We need a cover for the lower end of a floating spindle holder that also carries its rubber dust boot. Measure downward from the lower face of the fixed pivot ring, Ø75.9, which has a spigot Ø61.7 x 3 mm. Six M3 screws on a 69 mm circle pass through that ring into the housing, whose Ø80 rim lies flush with the datum. Tightened to 0.8 N m, they hold the ring through the cover.

Inside, a Ø48 ring reaches 6 mm down and swings 5° about a point 7 mm above the datum. Its six screw heads reach 9 mm down and Ø47 across, and a fitter must get a hex key onto them with the cover in place. The boot has a 2.6 mm bead, Ø72.4 free, and a cup Ø76 inside that is 14 mm deep; its folds mustn't rub on the screw heads. Up to 6 l/min of clean air has to escape from inside. Grinding dust surrounds it. 500 a year.

The cover's one real load is the clamping of the six screws: 0.8 / (0.2 x 0.003) = 1330 N each, or 90 MPa under a Ø5.5 head on a Ø3.4 hole. Aluminium 6061-T6 yields at some 240 MPa, so the cover is made of it, turned from tube, drilled, notched and anodised against dust and damp.

A recess of Ø62 x 3.3 mm centres it on the spigot without touching the spigot's end. The flange takes the six screws and is 7 mm thick in all, with its full Ø77 over the lower 4 mm. Above that a groove of Ø74, 3 mm wide, holds the boot's bead under the housing's rim; 0.8 mm of wall remains between groove and screw holes.

The nose is Ø62 and ends 13 mm down, 1 mm short of the boot's floor. Its Ø54 bore clears the swinging ring, which reaches a radius of 24 cos 5° + 13 sin 5° = 25.0 mm. A 2 mm lip at the end keeps the boot's folds away from the screws. Its mouth is Ø48, just over the Ø47 of the screw heads, so a key still goes straight in.

Six notches in the back face, 18 mm wide and 0.5 mm deep, lie between the screws and let the air out.

CAD program (build123d, mm):

```python
"""Front cap. Carries the boot and keeps it off the swinging ring's screws. z = 0 lies on the fixed pivot ring's lower face."""

from build123d import *

EDGE, LEAD_IN = 0.3, 0.5
SCREW_HOLE = 3.4
SCREW_COUNT = 6
SCREW_START = 15
BEAD_W = 3
FRONT_GROOVE_D = 74
RING_SCREW_PCD = 69
SPIGOT_D = 62
SPIGOT_L = 3
ROOT_R = 0.8
CAP_D, CAP_T, CAP_L, CAP_BORE, CAP_MOUTH_D = 77, 7, 13, 54, 48
GUARD_D, GUARD_BEVEL, GUARD_WALL = 62, 3.5, 2  # the cap's nose
VENT_W, VENT_DEPTH = 18, 0.5  # the air from inside leaves past the spigot and through these notches
VENT_COUNT, VENT_START = SCREW_COUNT, SCREW_START + 180 / SCREW_COUNT  # one between each two screws
HANGING = (Align.CENTER, Align.CENTER, Align.MAX)


def half_section(*corners, blend=chamfer):
    """Half the section of a round piece. A corner is (diameter, z), with a third size if it is chamfered or rounded."""
    with BuildSketch() as sketch:
        Polygon(*[(d / 2, z) for d, z, *_ in corners], align=None)
        for d, z, *size in corners:
            if size:
                blend(sketch.vertices().sort_by_distance((d / 2, z, 0))[0], size[0])
    return Plane.XZ * sketch.sketch


def screw_circle(pcd):
    return PolarLocations(pcd / 2, SCREW_COUNT, SCREW_START)


recess, lip = SPIGOT_L + EDGE, GUARD_WALL - CAP_L
with BuildPart() as cap:
    revolve(half_section(
        (CAP_MOUTH_D, -CAP_L, EDGE), (GUARD_D, -CAP_L, GUARD_BEVEL), (GUARD_D, -CAP_T), (CAP_D, -CAP_T, LEAD_IN),
        (CAP_D, -BEAD_W), (FRONT_GROOVE_D, -BEAD_W), (FRONT_GROOVE_D, 0), (SPIGOT_D, 0, ROOT_R),
        (SPIGOT_D, -recess), (CAP_BORE, -recess), (CAP_BORE, lip, GUARD_BEVEL - GUARD_WALL), (CAP_MOUTH_D, lip)), Axis.Z)
    with screw_circle(RING_SCREW_PCD):
        Hole(SCREW_HOLE / 2)
    with PolarLocations(RING_SCREW_PCD / 2, VENT_COUNT, VENT_START):
        Box(CAP_D - SPIGOT_D, VENT_W, VENT_DEPTH, align=HANGING, mode=Mode.SUBTRACT)

result = cap.part
```
